An air cylinder swings an arm to and fro. Each of its two ends needs a journal to turn on, held from one side only.

- Both ends have an eye with a 10 mm bore, 14 mm wide.
- The eye must stand at least 3 mm off the flat steel face that it is mounted on.
- An M6 screw from the free side, with a washer 12 mm in diameter under its head, goes into a thread in that face.
- Force on the eye: 482 N, reversing. One end turns through about 90° each stroke, the other a few degrees.
- The eye must turn freely with the screw fully tight.
- Lint in the air, occasional grease.
- 120 a year.

The screw has to be tight while the eye stays free, so the journal is a sleeve that the screw clamps against the steel face. It is 14.6 mm long for a 14 mm eye, which leaves 0.3 mm each side, and 9.95 mm in diameter for the 10 mm bore.

A collar 4 mm thick holds the eye off the face. At 18 mm across it gives the overhung journal a broad foot, and it retains the eye on one side as the washer does on the other.

Phosphor bronze runs on steel with little grease. The pressure is 482 N/(10 × 14 mm) = 3.4 MPa, and bending beside the collar is about 43 MPa, both low for it.

It is turned from bar in one chucking, so bore and journal are concentric; the collar is faced in a second.

CAD program (OpenSCAD, mm):

```openscad
// Stacker sleeve.

$fn = 96;

PLAY = 0.05;  // on the diameter of running fits
EYE_PLAY = 0.3;

end_d = 10;
end_width = 14;

pin_d = end_d;
pin_length = end_width + 2 * EYE_PLAY;
pin_collar = 4;
pin_collar_d = 18;
pin_screw = 6;

// A journal that a screw clamps; it stands on z = 0, its head on top.
module sleeve(d, length, head_d, head, hole) {
    rotate_extrude()
        polygon([
            [hole / 2, 0],
            [d / 2 - 0.3, 0],
            [d / 2, 0.3],
            [d / 2, length],
            [head_d / 2, length],
            [head_d / 2, length + head - 0.3],
            [head_d / 2 - 0.3, length + head],
            [hole / 2, length + head]
        ]);
}

sleeve(pin_d - PLAY, pin_length, pin_collar_d, pin_collar, pin_screw + 0.3);
```
